- Two of these stand on a vehicle's steel floor and keep its battery from sliding forwards or back.
- Battery: 25 kg, 330 long in the driving direction, 320 wide, with square lower edges.
- Each stands 115 to one side of the battery's centre line. Clamps above hold the battery down and sideways.
- A 3 mm rubber mat, 330 long, lies between the part and the battery.
- Floor: 3 mm steel plate, weldable.
- Shock: 3 g along the vehicle, 740 N, shared by the two.
- Inside a closed hull; some condensation.
- Yearly need: 100.

A shallow channel does this in one piece: a web under the mat and a lip at each end of the battery. I cut it from 3 mm S235 and bend it twice on the brake, then weld it to the floor.

The lips stand 336 apart inside, 3 mm clear of the battery at each end. That equals the inside bend radius, so the mat and the battery's square edge sit flat instead of riding up the bend.

The lips rise 25 from the floor. The battery starts at 6, so 19 mm of lip faces it. At worst 370 N pushes on a lip's tip, 22 above the web: 8.1 N m on a section 45 x 3, or 120 MPa. S235 bears that. The 45 width also gives the mat a useful strip to stick to.

The part in build123d (millimetres):

```python
"""Battery tray."""

from build123d import *

BELLY_Z = 190
DECK_Z = 460
BELLY_T = 3
FLOOR_Z = BELLY_Z + BELLY_T
SECTION = 30
DECK_T = 3
GASKET_FITTED = 2
RAIL_Z = DECK_Z - DECK_T - GASKET_FITTED
CLEAR = {3: 3.4, 4: 4.5, 5: 5.5, 6: 6.6, 8: 9, 10: 11, 12: 13.5}  # ISO 273 clearance holes
STANCHION_W = 40
STANCHION_LEG = 20
SHEET_T, BEND_R = 3, 3
STOP_GUARD = (76, 56, 42)
BOSS_H = 20
BOSS_Z = FLOOR_Z + BOSS_H
BATTERY = (320, 330, 200)
MAT_T = 3
CUSHION_FITTED = 7
BATTERY_Z = FLOOR_Z + SHEET_T + MAT_T
BATTERY_TOP = BATTERY_Z + BATTERY[2]
TRAY_W, TRAY_LIP = 45, 25  # the channel's width, and its lips' height above the floor
HOLD_W = 25
HOLD_X = 186
HOOD_W, HOOD_H, HOOD_L, SWITCH_HOOD = 60, 48, 40, (100, 80)
UP = (Align.CENTER, Align.CENTER, Align.MIN)


def rod(d, z0, z1, points=((0, 0),), mode=Mode.ADD):
    """Cylinders along Z on the open part."""
    with Locations(*[(x, y, min(z0, z1)) for x, y in points]):
        Cylinder(d / 2, abs(z1 - z0), align=UP, mode=mode)


def bore(d, z0, z1, points=((0, 0),)):
    rod(d, z0, z1, points, Mode.SUBTRACT)


def band(points, t, r):
    """A strip of thickness t along a line whose corners have the mean radius r, with square ends."""
    with BuildSketch() as strip:
        with BuildLine():
            FilletPolyline(*points, radius=r)
        trace(line_width=t)
    return strip.sketch


STANCHION_L = RAIL_Z - SECTION - FLOOR_Z


def channel_line(across, tips, web, width):
    return [(-across / 2, tips), (-across / 2, web), (across / 2, web), (across / 2, tips)], width


MEAN_R = BEND_R + SHEET_T / 2
TRAY_HALF, HOLD_HALF = BATTERY[1] / 2 + BEND_R + SHEET_T / 2, BATTERY[0] / 2 + 1 + SHEET_T / 2
HOLD_TOP = BATTERY_TOP + CUSHION_FITTED - BOSS_Z + SHEET_T / 2
BENT = {  # the middle of the sheet, seen along the bends, and the width
    "tray": ([(-TRAY_HALF, TRAY_LIP), (-TRAY_HALF, SHEET_T / 2), (TRAY_HALF, SHEET_T / 2), (TRAY_HALF, TRAY_LIP)], TRAY_W),
    "hold": ([(-HOLD_X - 16, SHEET_T / 2), (-HOLD_HALF, SHEET_T / 2), (-HOLD_HALF, HOLD_TOP), (HOLD_HALF, HOLD_TOP), (HOLD_HALF, SHEET_T / 2), (HOLD_X + 16, SHEET_T / 2)], HOLD_W),
    "hood": channel_line(HOOD_W, -HOOD_H / 2, HOOD_H / 2, HOOD_L),
    "switch hood": channel_line(SWITCH_HOOD[0], -SWITCH_HOOD[1] / 2, SWITCH_HOOD[1] / 2, HOOD_L),
    "stop guard": channel_line(STOP_GUARD[0], STOP_GUARD[2], -SHEET_T / 2, STOP_GUARD[1]),
    "stanchion": channel_line(STANCHION_W - SHEET_T, STANCHION_LEG, SHEET_T / 2, STANCHION_L),
}
name = "tray"
holes = ()

line, width = BENT[name]
with BuildPart() as part:
    extrude(Plane.XZ * band(line, SHEET_T, MEAN_R), amount=width / 2, both=True)
    if holes:
        bore(CLEAR[8], 0, SHEET_T, holes)

result = part.part
```
